One small block has to serve as end stop in two places on a cutting machine, 1,200 a year in all.

Under the carriage it sits on the flat underside of a 10 mm aluminium plate. A rubber buffer of 15 diameter meets it, with its axis 12 below the plate. The rail passes 22 below the plate.

On the boom it sits on a flat aluminium side, in a strip 20 wide. Along the strip's middle, where the screws go, a band 9.5 wide has 23 of solid metal behind it; above that band a rod's groove leaves only 7, and below it a hollow leaves 13. On the boom the block strikes the edge of an upright plate 10 thick, which stands 1.45 clear of the boom's side. The block also passes a slot in the cover whose edge is 15 from that side.

The drive can push with 370 N. The boom is withdrawn for service, so the block must come off with a hand key.

The height is settled on the boom. The upright plate ends 1.45 + 10 = 11.45 from the boom's side and the slot's edge is at 15. A block 12 high meets the plate's whole thickness and passes the slot with 3 to spare. Under the carriage it clears the rail by 10, but covers only the upper half of the buffer. I accept that for one common part.

It is 30 x 15, milled from 6061 bar, with corners of 1.5. Two M5 screws stand 16 apart in the line of the push. The buffer presses highest, about 9 up the block, and tips it with 370 x 9 = 3.3 N m; the far screw, 23 from the heel, holds that with about 145 N.

Counterbores 9.5 wide and 5.5 deep hide the heads, so nothing catches in the slot. The 6.5 left under each head lets a 16 long screw reach 9.5 into either neighbour.

The model, in build123d:

```python
"""Stop block."""

import math
from collections import namedtuple
from build123d import *

RIGHT, BACK, UP = Vector(1, 0, 0), Vector(0, 1, 0), Vector(0, 0, 1)
DOWN = -UP
ON_BASE = (Align.CENTER, Align.CENTER, Align.MIN)
CLEAR = {2: 2.4, 3: 3.4, 4: 4.5, 5: 5.5, 6: 6.6, 8: 9}
DRILL_POINT = 118
Bore = namedtuple("Bore", "kind at way d depth through head sink pitch", defaults=(True, 0, 0, 0))


def counterbored(at, way, screw, depth, head, sink):
    return Bore("counterbore", Vector(at), way, CLEAR[screw], depth, True, head, sink)


STOP_L = 30
STOP_W = 15
STOP_H = 12
STOP_PITCH = 16
STOP_HOLES = [counterbored((x, 0, STOP_H), DOWN, 5, STOP_H, 9.5, 5.5) for x in (-STOP_PITCH / 2, STOP_PITCH / 2)]


def put(at, z=UP, x=None):
    """A place: its origin, the way of its z, and that of its x."""
    return Plane(origin=Vector(at), z_dir=z, x_dir=x if x is not None else (BACK if abs(z.X) > 0.9 else RIGHT)).location


def bore(holes):
    """Cuts holes into the part that is being built."""
    for h in holes:
        with Locations(put(h.at, h.way)):
            Cylinder(h.d / 2, h.depth, align=ON_BASE, mode=Mode.SUBTRACT)
            if h.kind == "tap" and not h.through:
                Cylinder((h.d - h.pitch) / 2, h.depth + 3 * h.pitch, align=ON_BASE, mode=Mode.SUBTRACT)
            if h.kind == "ream" and not h.through:
                pilot = h.d / 2 - 0.1
                Cylinder(pilot, h.depth + 0.5, align=ON_BASE, mode=Mode.SUBTRACT)
                with Locations((0, 0, h.depth + 0.5)):
                    Cone(pilot, 0, pilot / math.tan(math.radians(DRILL_POINT / 2)), align=ON_BASE, mode=Mode.SUBTRACT)
            if h.kind == "counterbore":
                Cylinder(h.head / 2, h.sink, align=ON_BASE, mode=Mode.SUBTRACT)
            elif h.head:
                Cone(h.head / 2, h.d / 2, h.sink, align=ON_BASE, mode=Mode.SUBTRACT)


with BuildPart() as block:
    with BuildSketch():
        RectangleRounded(STOP_L, STOP_W, 1.5)
    extrude(amount=STOP_H)
    bore(STOP_HOLES)

result = block.part
```
